Two beams, port and starboard, carry the engine of an unmanned helicopter between two bulkheads 427 mm apart. Lengths below are from the middle of the bay, heights from the deck, widths from the centre plane.

- Bulkheads: M6 at width 125, heights 555, 622.5 and 690, both ends.
- Engine: two rubber mounts a side, 26 mm cases, at ±85, height 570. Their flanges seat from outboard at width 140. Belt pull lifts each aft mount with 1.6 kN.
- Cooler, on top at height 715: M6 at ±165, width 125; 600 N in a hard landing.
- Landing-gear lug, underneath at height 530: M6 145.5 aft, width 125.
- Silencer, port side only, against width 140: M6 at ±120, heights 635 and 660.
- Nuts must be reachable from inboard, except the silencer's.
- 24 beams a year.

The bolts lie in three directions: along the beam, up and down, and sideways. A shallow tray offers a face for each, so I fold 3 mm 5052 sheet into a web 427 × 185 mm with a 28 mm flange on all four sides. The flanges point inboard, which leaves the outer face flat for mounts and silencer and keeps the nuts in reach.

All holes are symmetrical about the middle. One piece turned round therefore serves both sides, at the cost of a few unused holes: the silencer's on starboard and a second lug hole on each beam.

The aft mount bears on the web with 1600 / (26 × 3) = 21 MPa, so no doubler is needed.

The web is lightened by a 110 mm hole in the middle and a 50 mm one near each end. About 36 mm of sheet stays between the big hole and each engine mount. The flanges stop short of the corners, so that the four bends don't meet.

The model, in build123d:

```python
"""Engine keel."""

import math
from build123d import *

X, Y, Z = Vector(1, 0, 0), Vector(0, 1, 0), Vector(0, 0, 1)
CLEAR = {3: 3.4, 4: 4.5, 5: 5.5, 6: 6.6, 8: 9, 10: 11, 12: 13}
STATIONS = (-640, -210, 340, 900)
BULKHEAD_T = 2.5
FIREWALL_T = 0.5
SHEET_T, KEEL_T, FLANGE = 2, 3, 28
KEEL_X, KEEL_LOW, KEEL_TOP = 140, 530, 715
KEEL_BOLT_X, KEEL_BOLT_Z = 125, (555, 622.5, 690)
KEEL_MID_Z = (KEEL_LOW + KEEL_TOP) / 2
BAYS = [(STATIONS[0] + BULKHEAD_T / 2, STATIONS[1] - BULKHEAD_T / 2 - FIREWALL_T),
        *((a + BULKHEAD_T / 2, b - BULKHEAD_T / 2) for a, b in zip(STATIONS[1:], STATIONS[2:]))]
BAY_MID = [(a + b) / 2 for a, b in BAYS]
BEAM_BUSH_LENGTH = 47
GEAR_LUG_BOLT = 21
ENGINE_MOUNT_Y = 85
ENGINE_MOUNT_Z = 570
MOUNT_HOLE = 26
SIDE_BOLT_Y = 120
SIDE_BOLT_Z = (635, 660)
RADIATOR_BOLT_Y = 165


def rad(degrees):
    return math.radians(degrees)


def outline(points, radius=0, plane=Plane.XY):
    """A polygon of (u, v) or (u, v, corner radius)."""
    corners, ends, edges = [Vector(p[0], p[1]) for p in points], [], []
    for k, p in enumerate(corners):
        r = points[k][2] if len(points[k]) > 2 else radius
        a, b = (corners[k - 1] - p).normalized(), (corners[(k + 1) % len(corners)] - p).normalized()
        half = rad(a.get_angle(b) / 2)
        ends.append((p + a * r / math.tan(half), p + (a + b).normalized() * (r / math.sin(half) - r), p + b * r / math.tan(half)) if r else (p, None, p))
    for (start, middle, end), following in zip(ends, ends[1:] + ends[:1]):
        if middle is not None:
            edges.append(Edge.make_three_point_arc(start, middle, end))
        if (following[0] - end).length > 1e-5:
            edges.append(Edge.make_line(end, following[0]))
    face = Face(Wire(edges))
    return plane * (face if face.normal_at().Z > 0 else -face)


def rectangle(u0, u1, v0, v1, radius=0, plane=Plane.XY):
    return outline([(u0, v0), (u1, v0), (u1, v1), (u0, v1)], radius, plane)


def rod(d, start, along, length):
    return Solid.make_cylinder(d / 2, length, Plane(Vector(start), z_dir=along))


def drill(d, mouths, along, depth, lead=0):
    """Holes in the piece that is being built; lead is a chamfer at each mouth."""
    add([rod(d, p, along, depth) for p in mouths], mode=Mode.SUBTRACT)
    if lead:
        add([Solid.make_cone(d / 2 + lead, d / 2, lead, Plane(Vector(p), z_dir=along)) for p in mouths], mode=Mode.SUBTRACT)


def flange(start, outward, width, thickness, angle, length, radius=None):
    """A bend (inside radius one thickness, if none is given) and its straight leg, from an edge of a sheet on z = 0 whose middle is start. A positive angle folds up."""
    up, a, radius = math.copysign(1, angle), rad(abs(angle)), radius or thickness
    centre = Vector(0, thickness / 2 + up * (radius + thickness / 2))
    spoke = lambda r, t: centre + Vector(math.sin(t), -up * math.cos(t)) * r
    leg = Vector(math.cos(a), up * math.sin(a)) * length
    inner, outer = ([spoke(r, t) for t in (0, a / 2, a)] for r in (radius, radius + thickness))
    rim = [inner[2], inner[2] + leg, outer[2] + leg, outer[2]]
    section = Face(Wire([Edge.make_three_point_arc(*inner), *(Edge.make_line(p, q) for p, q in zip(rim, rim[1:])), Edge.make_three_point_arc(*outer[::-1]), Edge.make_line(outer[0], inner[0])]))
    across = outward.cross(Z)
    return Solid.extrude(Plane(Vector(start) - across * width / 2, x_dir=outward, z_dir=across) * section, across * width)


def through(d, points, thickness=BULKHEAD_T):
    drill(d, [(u, v, 0) for u, v in points], Z, thickness)


def folded_tray(length, width, flanges, thickness=SHEET_T, height=FLANGE):
    """A sheet on z = 0 whose outer sizes are length by width, folded up on the sides named by their outward directions."""
    bend = 2 * thickness
    x0, x1, y0, y1 = (s * (size / 2 - bend * (way * s in flanges)) for way, size in ((X, length), (Y, width)) for s in (-1, 1))
    extrude(rectangle(x0, x1, y0, y1), thickness)
    for way in flanges:
        start = Vector({1: x1, -1: x0, 0: (x0 + x1) / 2}[round(way.X)], {1: y1, -1: y0, 0: (y0 + y1) / 2}[round(way.Y)])
        add(flange(start, way, (y1 - y0 if way.X else x1 - x0) - 2 * bend, thickness, 90, height - bend))


def keel_beam(bay, top_holes, low_holes, lightening):
    """x runs along the bay from its middle, y up from the web's mid-height, which is 622.5 above the deck, and z inboard from the web's outer face."""
    length, depth, inboard = BAYS[bay][1] - BAYS[bay][0], KEEL_TOP - KEEL_LOW, KEEL_X - KEEL_BOLT_X
    folded_tray(length, depth, [X, -X, Y, -Y], KEEL_T)
    drill(CLEAR[6], [(-length / 2, z - KEEL_MID_Z, inboard) for z in KEEL_BOLT_Z], X, length)
    for side, holes in ((1, top_holes), (-1, low_holes)):
        for x, d in holes:
            drill(d, [(s * x, side * depth / 2, inboard) for s in (1, -1)], Y * -side, KEEL_T)
    for x, z, d in lightening:
        through(d, sorted({(x, z - KEEL_MID_Z), (-x, z - KEEL_MID_Z)}), KEEL_T)


def lug_hole(bay):
    return BAYS[bay][1] - BAY_MID[bay] - BEAM_BUSH_LENGTH - GEAR_LUG_BOLT, CLEAR[6]


with BuildPart() as part:
    keel_beam(0, [(RADIATOR_BOLT_Y, CLEAR[6])], [lug_hole(0)], [(ENGINE_MOUNT_Y, ENGINE_MOUNT_Z, MOUNT_HOLE), *((SIDE_BOLT_Y, z, CLEAR[6]) for z in SIDE_BOLT_Z), (0, 630, 110), (168, 630, 50)])

result = part.part
```
